- Job: middle reduction in the small gearbox that drives a toy robot's wheel. 2:1 from the gear before it, 3:1 to the gear after it.
- Heights are from the housing's seam. The part turns on a fixed steel pin, 1.2 diameter, between housing faces at -1.35 and +3.55.
- Driving pinion: 10 teeth, module 0.5, 20°, profile shift +0.3, full tooth thickness, centre 7.55 away, heights -3.1 to 0.5. Round its foot stands a toothed ring of 5.2 radius, up to -1.9.
- Driven wheel: 24 teeth, shift -0.3, already thinned for backlash, centre 8.05 away, heights 1.1 to 3.2. Its tips reach 6.3 from its own centre, so it passes over part of this gear.
- Torque about 8 mN·m with the output stalled, friction included, for seconds; up to 1,080 rpm. Greased, indoors.
- 40,000 a year.

The ratios fix the teeth: 20 on the wheel and 8 on the pinion. Both are moulded as one acetal piece, so no joint has to carry torque between them, and acetal runs well on a greased steel pin.

The wheel lies from -1.2 to 0.4, within the driving pinion's height and 0.7 below the driven wheel that passes over it. The pinion goes on to 3.4 and covers the driven wheel's full 2.1 mm face. That leaves 0.15 end play at each housing face.

Eight teeth would be badly undercut, so the pinion has a profile shift of +0.3, and the wheel has -0.3 to suit its own mate. The wheel's teeth are thinned by 0.15 for backlash; the pinion's stay full. Tooth gaps are round at the root.

At stall the pinion's teeth carry 8 / 2 = 4 N, about 10 MPa with a form factor of 0.38. The bore is 1.35, which gives 0.15 play on the pin.

The model, in CadQuery:

```python
"""Second gear."""

from math import acos, cos, pi, radians, sin, tan
import cadquery as cq

STAGES = [(9, 18), (10, 20), (8, 24), (8, 32)]
MODULE, PRESSURE_ANGLE, SHIFT, ADDENDUM, DEDENDUM = 0.5, radians(20), 0.3, 0.95, 1.35
BACKLASH, ROOT_ROUND = 0.15, 0.25  # all backlash comes off the wheels; the gaps are round to that height
GEAR_PLAY = 0.15
SECOND_LEVELS = (-1.2, 0.4, 3.4)
PIN_D = 1.2


def polar(radius, angle):
    return radius * cos(angle), radius * sin(angle)


def tooth_half_angle(teeth, shift, radius):
    """Half the angle that an involute tooth fills at that radius; the wheels, whose shift is negative, are thinned."""
    pitch_r = MODULE * teeth / 2
    thickness = MODULE * (pi / 2 + 2 * shift * tan(PRESSURE_ANGLE)) - (BACKLASH if shift < 0 else 0)
    slope = acos(min(pitch_r * cos(PRESSURE_ANGLE) / radius, 1))
    return thickness / (2 * pitch_r) + tan(PRESSURE_ANGLE) - PRESSURE_ANGLE - tan(slope) + slope


def gear_outline(teeth, shift, z):
    """Involute teeth with round roots, the first one on +x."""
    pitch_r = MODULE * teeth / 2
    root, tip = pitch_r - MODULE * (DEDENDUM - shift), pitch_r + MODULE * (ADDENDUM + shift)
    heel = root + ROOT_ROUND
    foot = max(pitch_r * cos(PRESSURE_ANGLE), heel + 0.05)
    radii = (heel, foot, (foot + tip) / 2, tip)
    outline = cq.Workplane("XY", origin=(0, 0, z)).moveTo(*polar(heel, -tooth_half_angle(teeth, shift, heel)))
    for k in range(teeth):
        middle = 2 * pi * k / teeth
        rising, falling, following = (
            [polar(r, angle + way * tooth_half_angle(teeth, shift, r)) for r in radii]
            for angle, way in ((middle, -1), (middle, 1), (middle + 2 * pi / teeth, -1)))
        outline = (
            outline
            .lineTo(*rising[1])
            .threePointArc(rising[2], rising[3])
            .lineTo(*falling[3])
            .threePointArc(falling[2], falling[1])
            .lineTo(*falling[0])
            .threePointArc(polar(root, middle + pi / teeth), following[0])
        )
    return outline.close()


stage = 1
levels = SECOND_LEVELS

bottom, step, top = levels
wheel = gear_outline(STAGES[stage][1], -SHIFT, bottom).extrude(step - bottom)
pinion = gear_outline(STAGES[stage + 1][0], SHIFT, step).extrude(top - step)
gear = (
    wheel.union(pinion)
    .faces(">Z").workplane(origin=(0, 0, top))
    .hole(PIN_D + GEAR_PLAY)
)

result = gear
```
